- Presses two copper blades, side by side and together 12.1 mm wide, onto two fixed contacts, one at each end of the blades. Each blade needs about 46 N, shared between its two ends.
- It sits in a pocket of a moulded slider, between the blades' backs and the pocket's outer wall.
- Pocket: 12.6 mm wide, open at both ends, 28 mm from face to face.
- Free height at the faces: 3.75 mm with the contacts closed. The blades move 0.3 mm away from the pocket's outer wall when they leave the fixed contacts.
- The slider stops hard at each end of its stroke, 16,000 times. The spring must not wander out.
- Beyond the slider there is room up to 17 mm from its middle.
- Warm, with arcs nearby.
- 180,000 a year.

The pocket is long and low, which suits a bowed leaf: its belly presses both blades and its arms bear on the pocket's edges, 28 mm apart.

Strip of 301 stainless, 11 x 0.6 mm, has a stiffness of 48EI/L³, about 82 N/mm. The required 92 N therefore takes 1.1 mm of deflection, and the strip is bowed that much further than it sits. Bending stress is 92 × 28/4 over 0.66 mm³, about 980 MPa, which calls for hard-rolled strip. When the blades drop by 0.3 mm, about 67 N remains.

Fitted, the arms rise at 13.5° from a belly of 6 mm radius. The tips turn up by another 40° just outside the slider's faces, so the spring can't work its way out of the pocket. They end about 16.5 mm from the middle.

The strip is sheared at its own width and bent on a multi-slide, which wastes almost nothing.

CAD program (OpenSCAD, mm):

```openscad
// Contact spring. Its belly presses two blades and its arms bear on the pocket's edges; its turned-up tips keep it from walking out.

$fn = 96;

LEAF_W = 11;
LEAF_T = 0.6;
LEAF_ARM = 13.2;
LEAF_R = 6;
LEAF_ANGLE = 13.5;
HOOK_L = 0.8;
HOOK_R = 2.4;
HOOK_ANGLE = 40;

TIP_ANGLE = LEAF_ANGLE + HOOK_ANGLE;

function along(a) = [cos(a), sin(a)];
function below(a) = [sin(a), -cos(a)];

// Arc about c, with angles measured from straight down
function arc(c, r, from, to) =
    let (n = ceil($fn * (to - from) / 360))
    [for (i = [0:n]) c + r * below(from + (to - from) * i / n)];

belly = [0, LEAF_R + LEAF_T];
hook = belly + (LEAF_R - HOOK_R) * below(LEAF_ANGLE) + LEAF_ARM * along(LEAF_ANGLE);

// One face of the leaf, from the middle to the tip; t is its depth below the upper face
function face(t) = concat(
    arc(belly, LEAF_R + t, 0, LEAF_ANGLE),
    arc(hook, HOOK_R + t, LEAF_ANGLE, TIP_ANGLE),
    [hook + (HOOK_R + t) * below(TIP_ANGLE) + HOOK_L * along(TIP_ANGLE)]
);

module half_leaf() {
    lower = face(LEAF_T);
    upper = face(0);
    polygon(concat(lower, [for (i = [len(upper) - 1:-1:0]) upper[i]]));
}

rotate([90, 0, 90])
    linear_extrude(LEAF_W, center = true)
        union() {
            half_leaf();
            mirror([1, 0]) half_leaf();
        }
```
